This plate is one side of a two-plate landing leg under a multicopter's camera gimbal; 1,500 a year. Radii are from the gimbal's vertical axis, heights from the boom's axis, and widths from the leg's middle plane. At the top it lies on two tube clamps at radii 169 and 210, each with M3 screws 16 mm above and below the boom's axis; their faces are 15.25 mm out at that axis and close in by 2.5° downward. At the bottom it meets a toe strut's spacers, 4.5 mm out, with M3 screws at radius 284.5, 252 down, and radius 291.5, 269 down. A shock's bush, 3.5 mm out, has its M3 screw at radius 282.5, 274 down. A landing puts 90 N upward on the leg at radius 288. All screws run square to the middle plane.

The leg is long and thin, so buckling decides the material. Aluminium 2.5 mm thick is about eight times as stiff as phenolic sheet of that thickness. The plate stays flat and simply leans 2.5°, which saves a bend.

The laser cuts the outline and the windows: one between the clamps and three below, which leave slim bars running from clamps to knee. Holes and spot faces follow on the router, because they must stand square to the middle plane and not to the leaning sheet.

Every hole has a 7.5 mm spot face outside, about 0.25 mm deep, so that heads and nuts sit flat. The three lower holes have one inside too. At the lower strut screw the plate's inner face would lie 3.5 mm out where the spacer needs 4.5, so that spot is 1 mm deep. It leaves 1.25 mm of metal, the thinnest place in the plate.

The model, in build123d:

```python
"""Leg plate left.

Places are given as radius and height above the ground, with the boom's axis at 350.
The solid lies flat: x is the radius, y runs up the sheet from the boom's axis, and z is 0 at the inner face and -2.5 at the outer.
"""

from math import acos, atan2, cos, degrees, hypot, radians, sin, tan
from build123d import *

THICK = 3
M3_CLEAR = 3.2
EYE_R = 3.6  # plate round a screw hole
PITCH = 32  # between a clamp's screws, and the height of a pair
HALF = PITCH / 2
BOOM_Z = 350
LEG_CLAMPS = (169, 210)
LEG_T = 2.5
LEAN, LEG_HALF = 2.5, 15.25
KNEE = ((284.5, 98), (291.5, 81))
SHOCK_TOP = (282.5, 76)
PIVOT_R, HEAD_WINDOW = 4.5, (34, 26)
LEG_THROAT, LEG_HOLLOW, LEG_NECK = (290.3, 98, 3.5), (274, 92, -3), (219.6, 333.5, -6)
LEG_WINDOWS = (((181, 330.5), (207.7, 330.5), (251, 207)), ((185.3, 305), (241.5, 190.5), (251.5, 195.5), (188.5, 306.5)),
               ((244, 185.5), (279.3, 109), (284.8, 110.5), (257.3, 192)))
FORK = 7  # between the two leg plates' inner spot faces at the shock
KNEE_SPACER, SPOT_D, SPOT_DEEP = 3, 7.5, 0.25  # spot faces square to the screws


def polar(r, angle):
    return r * cos(radians(angle)), r * sin(radians(angle))


def belt(*circles):
    """The outline of a belt laid anticlockwise round circles (x, y, radius); a negative radius is a hollow."""
    normals = []
    for (x0, y0, r0), (x1, y1, r1) in zip(circles, circles[1:] + circles[:1]):
        normals.append(degrees(atan2(y1 - y0, x1 - x0) - acos((r0 - r1) / hypot(x1 - x0, y1 - y0))))
    edges = []
    for k, (x, y, r) in enumerate(circles):
        before, after, (nx, ny, nr) = normals[k - 1], normals[k], circles[(k + 1) % len(circles)]
        sweep = (after - before) % 360 - (360 if r < 0 else 0)
        arc = [Vector(x, y) + Vector(polar(r, a)) for a in (before, before + sweep / 2, after)]
        edges += [Edge.make_three_point_arc(*arc), Edge.make_line(arc[2], Vector(nx, ny) + Vector(polar(nr, after)))]
    return Face(Wire(edges))


def window(points, r=1.5):
    with BuildSketch() as opening:
        Polygon(*points, align=None)
        fillet(opening.vertices(), r)
    return opening.sketch


def leg_side(z):
    """From a leg's middle plane to the inner face of its plates."""
    return LEG_HALF + (z - BOOM_Z) * tan(radians(LEAN))


def leg_grip(z):
    """Between the outer spot faces of a leg."""
    return round(2 * (leg_side(z) + LEG_T - SPOT_DEEP), 1)


LEG_SCREWS = [((r, z), leg_grip(z), None) for r in LEG_CLAMPS for z in (BOOM_Z + HALF, BOOM_Z - HALF)]
LEG_SCREWS += [*[(at, leg_grip(at[1]), THICK + 2 * KNEE_SPACER) for at in KNEE], (SHOCK_TOP, leg_grip(SHOCK_TOP[1]), FORK)]


def leg_blank():
    """The flat truss; its origin is level with the boom's axis."""
    def flat(r, z, *more):
        return (r, (z - BOOM_Z) / cos(radians(LEAN)), *more)

    (inner, outer), top, low = LEG_CLAMPS, BOOM_Z + HALF, BOOM_Z - HALF
    outline = belt(*[flat(*c) for c in ((inner, top, EYE_R), (inner, low, EYE_R), LEG_HOLLOW, (*SHOCK_TOP, PIVOT_R), (*KNEE[1], PIVOT_R), LEG_THROAT, LEG_NECK, (outer, top, EYE_R))])
    openings = [window([flat(*p) for p in points]) for points in LEG_WINDOWS]
    with BuildPart() as plate:
        extrude(outline, LEG_T)
        for opening in openings:
            extrude(opening, LEG_T, dir=(0, 0, 1), mode=Mode.SUBTRACT)
        with BuildSketch():
            with Locations(((inner + outer) / 2, 0)):
                RectangleRounded(*HEAD_WINDOW, 2)
        extrude(amount=LEG_T, mode=Mode.SUBTRACT)
    return plate.part


def make_leg_plate_right():
    blank, square = leg_blank(), Rot(-LEAN, 0, 0) * Pos(0, -BOOM_Z, -LEG_HALF)
    with BuildPart() as plate:
        add(blank)
        for (r, z), outside, inside in LEG_SCREWS:
            with Locations(square * Pos(r, z, outside / 2)):
                Cylinder(M3_CLEAR / 2, 4 * LEG_T, mode=Mode.SUBTRACT)
                Cylinder(SPOT_D / 2, LEG_T, align=(Align.CENTER, Align.CENTER, Align.MIN), mode=Mode.SUBTRACT)
            if inside:
                with Locations(square * Pos(r, z, inside / 2)):
                    Cylinder(SPOT_D / 2, LEG_T, align=(Align.CENTER, Align.CENTER, Align.MAX), mode=Mode.SUBTRACT)
    return plate.part


right = make_leg_plate_right()
with BuildPart() as plate:
    mirror(right, Plane.XY)

result = plate.part
```
